A survey drone steers in pitch and yaw with two tail surfaces; this is the left one. It moves ±25° about a 2 mm wire, 136 mm behind the leading edge of a symmetric tail section of 195 mm chord, 11.5% thick.

The servo's shaft lies on the hinge line at the lower end. Its arm, 2.5 mm thick and 7 mm wide, with 16 mm between the centres of its round ends, lies across that end, from 0 to 2.5 mm along the hinge, and points aft; it brings up to 0.9 N·m. Along the same line, the opening runs from −1 to 331 mm, with a front wall hollowed to 7.5 mm radius about the hinge, fixed eyes 4 mm wide and 6.6 mm across at 26 and 185 mm and a fixed bearing in the far wall. Bronze bushes of 2 × 3.5 × 4 mm are to hand. The air presses with about 6 N; 40 are made yearly.

With the servo on the hinge line, no rod or horn is needed: the arm itself is bonded into the end of the surface. Its pocket is 2.6 mm deep and 7.2 mm wide, in a solid root block 7 mm long. About 2 mm of nylon remains above and below the arm's outer end, where the 0.9 N·m presses with some 56 N.

The rest is hollow PA12 with a 1.1 mm skin, 330 mm long, sintered with the chord upright and painted. It is open at both ends to blow out the powder.

A round nose of 6.7 mm radius turns about the hinge and keeps an even gap. Slots of 5 mm pass the two eyes. Three bushes sit next to the fixed bearings, in 3.9 mm seats that let the wire align them before they are bonded through 2 mm ports. The wire's own hole is 2.8 mm, so it touches only the bushes.

CAD program (CadQuery, mm):

```python
"""Ruddervator left, drawn in its place on the aircraft.

The origin lies midway between the four lift rotors, at the height of the boom axes; x runs toward the left wing, y aft, z up.
The brief's places along the hinge are x in the frame RUDDER, which starts at the hinge's lower end and whose y points aft.
"""

import math
import cadquery as cq

SKIN = 1.1
PLAY = 0.2
EDGE_T = 1
BOOM_X = 435
TAIL_LE = 746
TAIL_CHORD = 195
TAIL_THICK = 11.5
TAIL_SLOPE = 34.5
TAIL_JOINT = 410
RUDDER_AT = (72, 136)
RUDDER_L = 330
WIRE_D = 2
WIRE_PLAY = 0.8
EYE_X = (26, 185)
EYE_W = 4
EYE_D = 6.6
HINGE_BUSH = (3.5, 2.03, 4)
HINGE_BUSH_SEAT = 3.9
HINGE_PORT = 2
WIRE_FLOAT = 2
ARM_T = 2.5
ARM_W = 7
ARM_R = 16

TAIL = cq.Location((BOOM_X, TAIL_LE, 0), (0, 1, 0), 180 + TAIL_SLOPE)
RUDDER = TAIL * cq.Location((RUDDER_AT[0], RUDDER_AT[1], 0))


def placed(body, at):
    return cq.Workplane(obj=body.val().moved(at))


def block(x, y, z=(-30, 30)):
    """A box between two values on each axis of the rudder."""
    box = cq.Workplane("XY", origin=(x[0], y[0], z[0])).box(x[1] - x[0], y[1] - y[0], z[1] - z[0], centered=False)
    return placed(box, RUDDER)


def bar(start, way, d, length):
    """A round bar from a point along a direction."""
    return cq.Workplane(obj=cq.Solid.makeCylinder(d / 2, length, cq.Vector(*start), cq.Vector(*way)).moved(RUDDER))


def half_thickness(s, chord, thick):
    """NACA four-digit thickness at the share s of the chord, with a blunt trailing edge."""
    edge = min(EDGE_T, chord / 20)
    return thick / 20 * chord * (0.2969 * s ** 0.5 - 0.126 * s - 0.3516 * s ** 2 + 0.2843 * s ** 3 - 0.1036 * s ** 4) + edge / 2 * s


def foil_points(chord, thick, wall=0):
    """An aerofoil with its nose at the origin; with a wall, the room inside it."""
    first, last = 1.5 * wall / chord, 1
    while wall and half_thickness(last, chord, thick) < wall + 0.6:
        last -= 0.0005
    points = []
    for k in range(-9, 10):
        s = first + (last - first) * (k / 9) ** 2
        half = half_thickness(s, chord, thick)
        rise = (half_thickness(s + 0.001, chord, thick) - half) / (0.001 * chord)
        height = math.copysign(half - wall * math.hypot(1, rise), k) * bool(k)
        points.append((chord * s, height))
    return points


def tail_body(wall=0):
    points = foil_points(TAIL_CHORD, TAIL_THICK, wall)
    body = (
        cq.Workplane("YZ")
        .spline(points, parameters=[float(i) for i in range(len(points))])
        .close()
        .extrude(TAIL_JOINT)
    )
    return placed(body, TAIL)


RUDDER_NOSE = half_thickness(RUDDER_AT[1] / TAIL_CHORD, TAIL_CHORD, TAIL_THICK) - 0.5
RUDDER_WIRE = (EYE_X[0] - 8, 326)


def hinge_nose(grow, x0, x1):
    """The cylinder about the hinge that the surface's nose follows, grown by a gap or shrunk by a wall."""
    nose = cq.Workplane("YZ", origin=(x0, 0, 0)).cylinder(x1 - x0, RUDDER_NOSE + grow, centered=(True, True, False))
    return placed(nose, RUDDER)


def control_surface():
    """A hollow surface with a round nose, open at both ends so that the powder is blown through; a solid block takes the servo's arm."""
    hollow = (
        hinge_nose(-SKIN, 5, RUDDER_L - 7)
        .union(block((-1, RUDDER_L + 1), (SKIN, 100)))
        .intersect(tail_body(SKIN))
        .cut(block((0, 7), (-10, ARM_R + 7)))
    )
    for x in EYE_X:
        hollow = hollow.cut(block((x - 11, x + 8), (-10, 7)))
    for ends in ((-2, 6), (RUDDER_L - 8, RUDDER_L + 2)):
        hollow = hollow.cut(block(ends, (-10, 4)))

    surface = (
        hinge_nose(0, 0, RUDDER_L)
        .union(block((0, RUDDER_L), (0, 100)))
        .intersect(tail_body())
        .cut(hollow)
    )
    for x in EYE_X:
        surface = surface.cut(block((x - EYE_W / 2 - 0.5, x + EYE_W / 2 + 0.5), (-10, EYE_D / 2 + 1)))

    # The surface's own bushes, each beside a fixed one.
    length = HINGE_BUSH[2]
    for x in (*(x + EYE_W / 2 + 0.5 for x in EYE_X), RUDDER_L - length):
        surface = surface.cut(bar((x, 0, 0), (1, 0, 0), HINGE_BUSH_SEAT, length))

    # The port opens into the seat at the hinge's upper end.
    surface = surface.cut(bar((RUDDER_L - length / 2, 0, 0), (0, 0, -1), HINGE_PORT, 15))

    return surface.cut(
        bar((RUDDER_WIRE[0] - WIRE_FLOAT, 0, 0), (1, 0, 0), WIRE_D + WIRE_PLAY, RUDDER_WIRE[1] + 2 * WIRE_FLOAT)
    )


def make_ruddervator_left():
    r = ARM_W / 2 + PLAY / 2
    return (
        control_surface()
        .cut(block((-1, ARM_T + 0.1), (-10, ARM_R), (-r, r)))
        .cut(bar((-1, ARM_R, 0), (1, 0, 0), ARM_W + PLAY, ARM_T + 1.1))
    )


result = make_ruddervator_left()
```
